Sheet skirts hang around the lower body of a transfer cart. Where two of them meet, something must hold both edges.
- The frame's edge angle is above, with a flat underside 485 mm over the floor. The support is fixed there.
- The skirts are 3 mm thick, reach down to 100 mm over the floor, and meet with a 2 mm gap.
- Their 10 mm screw holes lie 17 mm to each side of the gap's middle, at 124 and 461 mm over the floor.
- On one or both sides a flat rail, 40 x 8 mm, is welded on, 40 mm from the gap's middle and centred 124 mm over the floor.
- A knock of 1 kN at the skirts' lower edge must do no harm.
- Skirts are taken off from outside, with no access behind.
- Room: 60 mm inward from the skirts.
- 240 a year.

With no access from behind, the screws need threads in the hanger itself. A UPN 80 channel, 80 x 45 mm with 8 mm flanges, gives them a flat 6 mm web behind the seam, and its flanges make it stiff inward. Its 80 mm width puts the flanks where the rails end.

It is 385 mm long, from the edge angle down to the skirts' lower edge. A knock of 1 kN there bends it with 385 N·m at the weld, about 61 N/mm² at the flange tips, so S235 will do.

Four M8 threads stand 34 mm apart across the seam and 24 mm from each end. They are tapped on the welded frame, to suit the skirts as they hang; threads made beforehand would carry every welding error into the seam. The part is a length of channel with a straight saw cut at each end.

UPN 80 can be sawn from stock; 80 x 40 mm with 8 mm walls all round is not a rolled section. Its depth of 45 mm fits the room of 60 mm, and its web gives the M8 threads nearly five turns.

CAD program (build123d, mm):

```python
"""Seam hanger. z = 0 is its mid-length, 292.5 mm over the floor; y = 0 is the face behind the skirts, and +y points inward."""

from build123d import *

SIDES = (-1, 1)
DECK_Z = 650
DECK_T = 15
SOFFIT = DECK_Z - DECK_T
EDGE_H = 150
BAND_Z = SOFFIT - EDGE_H
SKIRT_Z = 100
HANGER_L = BAND_Z - SKIRT_Z
SCREW_EDGE, SEAM_GAUGE = 24, 34
HANGER = (80, 45)  # UPN 80; its rolled roots and the taper of its flanges are not drawn
HANGER_WEB, HANGER_T = 6, 8  # web and flanges
HANGER_HOLES = (SCREW_EDGE - HANGER_L / 2, HANGER_L / 2 - SCREW_EDGE)

with BuildPart() as hanger:
    with BuildSketch():
        Rectangle(*HANGER, align=(Align.CENTER, Align.MIN))
        with Locations((0, HANGER_WEB)):
            Rectangle(HANGER[0] - 2 * HANGER_T, HANGER[1], align=(Align.CENTER, Align.MIN), mode=Mode.SUBTRACT)
    extrude(amount=HANGER_L / 2, both=True)
    with Locations(Plane.XZ), Locations(*[(s * SEAM_GAUGE / 2, z) for s in SIDES for z in HANGER_HOLES]):
        Hole(8 / 2, HANGER_WEB)

result = hanger.part
```
